Six leads rise from the top of a motor that turns ±95° about an upright axis in a driverless truck. They form a bundle about 25 mm thick. Something must keep the bundle on that axis, loosely enough to twist, before it bends away into a slack loop under the battery shelf. The shelf's underside is the datum: it has two M4 threads 36 mm apart, 66 mm in front of the axis, and the motor's top is 175 mm below it. The leads pass through a bought rubber grommet that needs a 50 mm hole in 3 mm sheet, and they want about 100 mm of free height above it to start their bend. The only load is the leads' weight and twist. 200 a year.

The fixing is in front of the axis and above the point to be held, so the part is a Z: a foot under the shelf, a web going down and a ledge reaching back across the axis. It is 3 mm S235, which the grommet's groove asks for and which is ample for a few leads. Laser cutting and two bends make it.

The ledge lies 104 mm below the shelf. That gives the leads their free height and still leaves about 70 mm over the motor. The 50 mm hole is centred on the axis; through the grommet's 44 mm bore the bundle can turn without being gripped.

I make the strip 68 mm wide, leaving 9 mm beside the hole, and end the ledge 8 mm past it. Two 4.5 mm holes take the M4 screws from below.

The model, in OpenSCAD:

```openscad
/* Cable guide. The steered motor's leads pass loosely through it, over the steering axis, on their way to the slack loop.

It is drawn in its place in the truck: z runs up from the floor, with the shelf's underside at 793.65; x runs to the rear, with the steering axis at -290. */

$fn = 96;

T3 = 3.04;
T6 = 6.35;
BEND_R = 4;
CLEAR_4 = 4.5;  // ISO 273 clearance hole
SHELF_TOP = 800;
SHELF_FRONT = -372;
GUIDE_Z = 690;
GUIDE_BACK = -335;
GUIDE_D = 50;
GUIDE_SCREWS = [for (y = [-18, 18]) [-356, y]];
DRIVE_X = -290;
eps = 0.01;

// Bosses or bores between two heights.
module rounds(d, z0, z1, points = [[0, 0]]) {
    for (p = points)
        translate([p[0], p[1], min(z0, z1)])
            cylinder(d = d, h = abs(z1 - z0));
}

function arc(c, r, a0, a1, n = $fn / 4) =
    [for (i = [0 : n]) let (a = a0 + (a1 - a0) * i / n) c + r * [cos(a), sin(a)]];

// One face of the bent sheet, at a distance s from its middle line.
function sheet_face(s, r, front, back, end, top, z) = concat(
    [[front, top + s]],
    arc([back - r, top - r], r + s, 90, 0),
    arc([back + r, z + r], r - s, 180, 270),
    [[end, z + s]]
);

// The section of bent sheet, from the positions of its middle line.
module bent_section(t, r, front, back, end, top, z) {
    upper = sheet_face(t / 2, r + t / 2, front, back, end, top, z);
    lower = sheet_face(-t / 2, r + t / 2, front, back, end, top, z);
    polygon(concat(upper, [for (i = [len(lower) - 1 : -1 : 0]) lower[i]]));
}

x = GUIDE_BACK;
z = GUIDE_Z + T3 / 2;
top = SHELF_TOP - T6 - T3 / 2;

difference() {
    rotate([90, 0, 0])
        linear_extrude(height = 2 * 34, center = true)
            bent_section(T3, BEND_R, SHELF_FRONT + 4, x, DRIVE_X + 33, top, z);
    rounds(CLEAR_4, top - T3, top + T3, GUIDE_SCREWS);
    rounds(GUIDE_D, GUIDE_Z - eps, GUIDE_Z + T3 + eps, [[DRIVE_X, 0]]);
}
```
